Please design the seat on which a conservator leg is bolted, behind an outdoor transformer. We need 80 a year, two per unit.

Take the middle of the leg's foot as datum. The foot is a flat plate of 160 by 430 mm, 14 mm thick, with four 18 mm holes at 70 by 380 mm. M16 x 35 bolts come down through them. Below, the seat rests on two upright plates, 8 mm thick, that run along its length with their middles 68 mm either side of the datum. A radiator tie bar crosses the space between them, so a nut there is awkward to hold.

The conservator is estimated at 650 kg when full, which puts 3.2 kN on each leg. Its centre lies 134 mm beyond the middle of the foot, along the foot's length. The legs may have to come off after years outdoors.

Since a nut is awkward to hold underneath, the seat itself is tapped M16 at 70 by 380 mm. That sets its thickness. At 20 mm the thread is 1.25 times the bolt's diameter, and a 35 mm bolt through the 14 mm foot fills it and stands out by 1 mm.

The weight hardly works the bolts. Its offset makes 3.2 kN × 134 mm = 0.43 kN·m, which would relieve the pair farther from the load by 0.43 / 0.38 = 1.1 kN. The leg presses each end down with 1.6 kN, so the foot stays seated.

The plate matches the foot at 160 by 430 mm, with 10 mm corner radii. Its long edges overhang the supports' outer faces by 80 - 72 = 8 mm, a ledge for the weld.

S235 plate is cut to outline, then drilled and tapped. The edges are broken by 0.5 mm, and the seat is painted after welding. Its threads are plugged meanwhile, as paint would jam the bolts. Left bare, they would rust outdoors and hold the bolts fast, so the bolts go in with anti-seize paste.

The model, in OpenSCAD:

```openscad
// Bracket plate. Tapped for the bolts of a conservator leg
// The origin is on its underside, below the middle of the leg's foot, which lies on the face at z = 20.

$fn = 96;

EDGE_BREAK = 0.5;
TAPPED_SEAT_T = 20;
LEG_FOOT = [160, 430];
LEG_FOOT_BOLTS = [70, 380];
BOLT_HOLE_D = 16;
CORNER_R = 10;
eps = 0.01;

// Evenly spaced values about zero.
function row(count, pitch) = [for (k = [0 : count - 1]) (k - (count - 1) / 2) * pitch];

function corners(length, width) = [for (x = row(2, length), y = row(2, width)) [x, y]];

// Round holes through the full thickness.
module pierce(diameter, points, thickness) {
    for (p = points)
        translate([p[0], p[1], -eps])
            cylinder(d = diameter, h = thickness + 2 * eps);
}

// A rectangular plate about its middle, from z = 0 up,
// with its outer edges broken at top and bottom.
module slab(length, width, thickness, corner, edge_break) {
    hull()
        for (p = corners(length - 2 * corner, width - 2 * corner))
            translate(p) {
                cylinder(r = corner - edge_break, h = thickness);
                translate([0, 0, edge_break])
                    cylinder(r = corner, h = thickness - 2 * edge_break);
            }
}

difference() {
    slab(LEG_FOOT[0], LEG_FOOT[1], TAPPED_SEAT_T, CORNER_R, EDGE_BREAK);
    pierce(BOLT_HOLE_D, corners(LEG_FOOT_BOLTS[0], LEG_FOOT_BOLTS[1]), TAPPED_SEAT_T);
}
```
